Inside a 15,000 rpm spindle, this bar pulls BT30 tools into the taper. Heights are from the nose face, upward.

- Pull stud: knob 11 across, its 45° shoulder starting at 64.4, top at 71.4. Its collar below is 16.5 across up to 52.4, then a cone to the 7 mm neck at 53.4.
- Four 6 mm balls grip under the knob, centred at 63.2 on a 13 circle. The shaft's 19 bore keeps them in; a recess frees them when the bar drops 6.
- Above 88 the passage is 12.2 wide. Disc springs with the same eye stand on 94: 184.6 long when free, 174 when clamped.
- An M12 x 1.25 nut holds them down. A 10 mm cross pin through the nut, at 288, must also lock the bar.

The springs pull 3.0 kN; release pushes the tool out with up to 1 kN. Balls must stay in without a tool. The nut has to start by hand over free springs, while the bar is held from the taper side. We need 400 a year.

At 15,000 rpm everything on the bar has to be symmetrical, so it is a turned part with its features in opposite pairs.

**Gripper.** It is 18.94 mm across, to slide in the 19 mm bore. Four 6.1 mm holes are drilled from outside and end in the drill's cone. The opening between the lips left there is narrower than a ball, so none falls into the empty socket. Each ball takes 3,000 / 4 = 750 N, carried by a strip 1.46 mm high and 3.8 mm thick below its hole: 750 / (2 x 1.46 x 3.8) = 68 N/mm² in shear. Bending asks more of it; as a beam held at both ends it sees (750 x 6.1 / 8) / (3.8 x 1.46² / 6) = 424 N/mm². Quenched and tempered 42CrMo4 of this size yields at 750 N/mm².

**Mouth.** It lies at 58.7, so that the socket's floor pushes the tool out and the mouth stays off the pull stud's collar. With the bar down 6 and the tool pushed out by the intended 0.5, the mouth is at 52.7 and the collar's cone stands at 52.45 at the socket's edge, which leaves 0.25 mm. A mouth at 58 would make the strip 2.2 mm high, but it would come down to 52 and land on the collar first. The tool would then be pushed 0.95 mm, by the wrong face.

**Stem.** It is 12 mm thick and ends at 285, which is 6.4 mm above the free springs, so the nut starts by hand. A 5 mm hexagon in the socket's floor holds the bar meanwhile. The cross pin then lies in a notch across the top, 8.2 mm wide, and neither can turn.

42CrMo4 is tough enough for the thin strip; nitriding hardens the ball seats and the sliding surface, and the gripper is ground.

The part in build123d (millimetres):

```python
"""Drawbar."""

import math
from build123d import *

CUT = Mode.SUBTRACT
UP = (0, 0, 1)
LEFT = (-1, 0, 0)
RIGHT = (1, 0, 0)
FRONT = (0, -1, 0)
BACK = (0, 1, 0)


def spot(axis, w, u=0, v=0):
    return Vector({"X": (w, u, v), "Y": (u, w, v), "Z": (u, v, w)}[axis])


def rect(u0, u1, v0, v1, r=0):
    """Its edges are numbered bottom, right, top, left."""
    return [(u0, v0, r), (u1, v0, r), (u1, v1, r), (u0, v1, r)]


def contour(points, lay, closed=True):
    """A wire through (u, v) or (u, v, corner radius); lay puts a point into space."""
    corners = []
    for k, (u, v, *r) in enumerate(points):
        p = Vector(u, v)
        if r and r[0]:
            a, b = ((Vector(*points[j % len(points)][:2]) - p).normalized() for j in (k - 1, k + 1))
            half = math.acos(a.dot(b)) / 2
            corner = [p + a * (r[0] / math.tan(half)), p + (a + b).normalized() * (r[0] / math.sin(half) - r[0]), p + b * (r[0] / math.tan(half))]
        else:
            corner = [p]
        corners.append([lay(q.X, q.Y) for q in corner])
    edges = []
    for k, corner in enumerate(corners):
        if len(corner) == 3:
            edges.append(Edge.make_three_point_arc(*corner))
        onward = corners[(k + 1) % len(corners)][0]
        if (closed or k < len(corners) - 1) and (onward - corner[-1]).length > 1e-6:
            edges.append(Edge.make_line(corner[-1], onward))
    return Wire(edges)


def prism(axis, a, b, *outlines, mode=Mode.ADD):
    """Extrudes sketches along an axis from a to b."""
    add([Solid.extrude(Face(contour(o, lambda u, v: spot(axis, a, u, v))), spot(axis, b - a)) for o in outlines], mode=mode)


def block(x0, x1, y0, y1, z0, z1, r=0, mode=Mode.ADD):
    prism("Z", z0, z1, rect(x0, x1, y0, y1, r), mode=mode)


def rod(axis, a, b, d, *centres, mode=Mode.ADD):
    """Cylinders along an axis from a to b."""
    add([Solid.make_cylinder(d / 2, abs(b - a), Plane(spot(axis, min(a, b), *c), z_dir=spot(axis, 1))) for c in centres or [(0, 0)]], mode=mode)


def bore(axis, a, b, d, *centres):
    rod(axis, a, b, d, *centres, mode=CUT)


def turned(*profile, mode=Mode.ADD):
    """Revolves (radius, z) about Z."""
    add(Solid.revolve(Face(contour(profile, lambda r, z: Vector(r, 0, z))), 360, Axis.Z), mode=mode)


def circle(d, n, start=0, centre=(0, 0)):
    """n places on a pitch circle."""
    return [polar(d / 2, start + 360 * k / n, centre) for k in range(n)]


def polar(r, angle, centre=(0, 0)):
    return centre[0] + r * math.cos(math.radians(angle)), centre[1] + r * math.sin(math.radians(angle))


def hexagon(across_flats, centre=(0, 0)):
    return circle(across_flats / math.cos(math.radians(30)), 6, 0, centre)


def frame(origin, z_dir, x_dir=None):
    return Plane(origin, x_dir=x_dir, z_dir=z_dir).location


TAPER_L = 48.4
BALL_D, BALL_R, GRIPPER_D, STUD_NECK, STUD_NECK_TOP = 6, 6.5, 19, 7, 16  # four balls under the knob of a BT30 pull stud
BALL_Z = TAPER_L + STUD_NECK_TOP + BALL_R - STUD_NECK / 2 - BALL_D / math.sqrt(2)  # they bear on its 45 degree shoulder
BALL_HOLE, BALL_SEAT, DRILL_POINT = 6.1, 5.2, 118  # each hole ends in the drill's cone, whose lips keep the ball out of the empty socket
BALL_HOLE_Z, GRIPPER_MOUTH, STUD_SOCKET = BALL_Z + (BALL_HOLE - BALL_D) / 2, 58.7, 11.3  # the mouth stays off the stud's collar when the bar is down
DRAWBAR_D = 12
CROSS_PIN_Z = 288
DRAWBAR_STROKE = 6
KNOCK_OUT = 0.5
DRAWBAR_TOP = CROSS_PIN_Z - 3
GRIPPER_TOP = 84
DRAWBAR_NOTCH, DRAWBAR_KEY, DRAWBAR_KEY_DEEP = (8.2, 2.5), 5, 6  # the cross pin lies in the notch and locks the bar to its nut; a hexagon key holds the bar from the taper
KNOCK_OUT_Z = TAPER_L + 23 + DRAWBAR_STROKE - KNOCK_OUT

mouth, head, stem = GRIPPER_MOUTH, GRIPPER_D / 2 - 0.03, DRAWBAR_D / 2
with BuildPart() as bar:
    turned((0, mouth), (head - 0.5, mouth), (head, mouth + 0.5), (head, GRIPPER_TOP - 2), (stem, GRIPPER_TOP + 2), (stem, DRAWBAR_TOP - 0.5), (stem - 0.5, DRAWBAR_TOP), (0, DRAWBAR_TOP))
    bore("Z", mouth, KNOCK_OUT_Z, STUD_SOCKET)  # its floor knocks the tool out of the taper
    prism("Z", KNOCK_OUT_Z, KNOCK_OUT_Z + DRAWBAR_KEY_DEEP, hexagon(DRAWBAR_KEY + 0.1), mode=CUT)
    block(-DRAWBAR_NOTCH[0] / 2, DRAWBAR_NOTCH[0] / 2, -DRAWBAR_D, DRAWBAR_D, DRAWBAR_TOP - DRAWBAR_NOTCH[1], DRAWBAR_TOP, mode=CUT)
    with Locations(*[frame((0, 0, BALL_HOLE_Z), way, UP) for way in (RIGHT, BACK, LEFT, FRONT)]):
        turned((0, BALL_SEAT - BALL_HOLE / 2 / math.tan(math.radians(DRILL_POINT / 2))), (BALL_HOLE / 2, BALL_SEAT), (BALL_HOLE / 2, GRIPPER_D), (0, GRIPPER_D), mode=CUT)

result = bar.part
```
